A push rod low on a bead hopper's drive has to lift a lever high above it, once per turn of a pinion. This part passes the motion on.

The datum is its pivot, with x pointing away from the bowl and z up:
- Pivot: a brass axle, 4.9 mm across.
- Push rod: acts along x at z = −42.5, with 2 mm of travel. It ends in a fork with a gap of 2.86 mm. The fork's floor, 2.75 mm from the centre of a 2 mm cross pin, pushes; the pin only pulls back.
- Lever: it has a hardened ramp of 25°. The part lifts it with a rounded contact of 1.6 mm radius, centred at x = −5.5, z = 45.
- The part swings between two walls 2.8 mm apart. A back wall stands at x = −4.5, up to z = 36.
- About 2 N at the ramp, greased, for millions of cycles.
- 1,200 a year.

All the motion lies in one plane between close walls, so this is a flat lever. It is laser-cut from 2.66 mm stainless 420, which leaves 0.07 mm a side. That steel can be hardened, and the tip needs it because it slides on a hardened ramp.

The arms are 42.5 and 45 mm, so 2 mm at the rod gives 2.1 mm at the tip. The ramp turns that into 1.0 mm, but the tip stands to the side of the pivot and sinks 0.3 mm as it swings, so the lift is about 0.7 mm. The tip is a 1.6 mm radius on a short toe that reaches 5.5 mm sideways.

The arms are 3 mm wide and swell to nearly 8 mm round the 5 mm pivot hole, which keeps about 1.3 mm of wall. With 2 N at the tip, bending where the arm narrows is 2 × 29 / 4.0 mm³ = 15 MPa.

The lower eye is 5.5 mm across, so the fork's floor bears on its rim. Its 2.5 mm hole is loose on the 2 mm pin, which keeps the pin out of the pushing.

The part in FreeCAD (millimetres):

```python
"""Rocker. Its tip is hardened like the top lever's ramp, on which it runs in lithium grease.

The pivot is drawn at x = 50.5, z = 16.5, not at the origin."""

import math

import FreeCAD as App
import Part
from FreeCAD import Vector

AXLE_HOLE = 5
ROD_Z = -26
ROCKER_AT, ROCKER_T, ROCKER_TIP, ROCKER_TIP_R = (50.5, 16.5), 2.66, (45, 61.5), 1.6
ROCKER_EYE = 5.5
ROCKER_HOLE = 2.5
PY = Vector(0, 1, 0)


def point(x, z):
    """A point on the rocker's low y side."""
    return Vector(x, -ROCKER_T / 2, z)


def outline(corners):
    """The edges of an open line through corners (x, z) or (x, z, radius)."""
    edges = []
    start = point(*corners[0])
    for before, corner, after in zip(corners, corners[1:], corners[2:]):
        p = point(*corner[:2])
        if len(corner) == 3:
            radius = corner[2]
            u = (point(*before[:2]) - p).normalize()
            v = (point(*after[:2]) - p).normalize()
            half = u.getAngle(v) / 2
            reach = radius / math.tan(half)
            middle = p + (u + v).normalize() * (radius / math.sin(half) - radius)
            first, last = p + u * reach, p + v * reach
            edges.append(Part.LineSegment(start, first).toShape())
            edges.append(Part.Arc(first, middle, last).toShape())
            start = last
        else:
            edges.append(Part.LineSegment(start, p).toShape())
            start = p
    edges.append(Part.LineSegment(start, point(*corners[-1])).toShape())
    return edges


def drill(shape, x, z, d):
    """A hole through the rocker along y."""
    return shape.cut(Part.makeCylinder(d / 2, ROCKER_T, point(x, z), PY))


x, z = ROCKER_AT
tx, tz = ROCKER_TIP
# where the sides of the shank meet the eye
eye_z = ROD_Z + math.sqrt((ROCKER_EYE / 2) ** 2 - 1.5 ** 2)

right = outline([(x + 1.5, eye_z), (x + 1.5, z - 14), (x + 4, z, 12), (x + 1.5, z + 16),
                 (x + 1.5, tz + ROCKER_TIP_R, 5), (tx, tz + ROCKER_TIP_R)])
tip = Part.Arc(point(tx, tz + ROCKER_TIP_R), point(tx - ROCKER_TIP_R, tz), point(tx, tz - ROCKER_TIP_R)).toShape()
left = outline([(tx, tz - ROCKER_TIP_R), (x - 1.5, tz - ROCKER_TIP_R, 2), (x - 1.5, z + 16),
                (x - 4, z, 12), (x - 1.5, z - 14), (x - 1.5, eye_z)])
eye = Part.Arc(point(x - 1.5, eye_z), point(x, ROD_Z - ROCKER_EYE / 2), point(x + 1.5, eye_z)).toShape()

rocker = Part.Face(Part.Wire(right + [tip] + left + [eye])).extrude(PY * ROCKER_T)
rocker = drill(rocker, x, z, AXLE_HOLE)
rocker = drill(rocker, x, ROD_Z, ROCKER_HOLE)

result = rocker
Part.show(result)
```
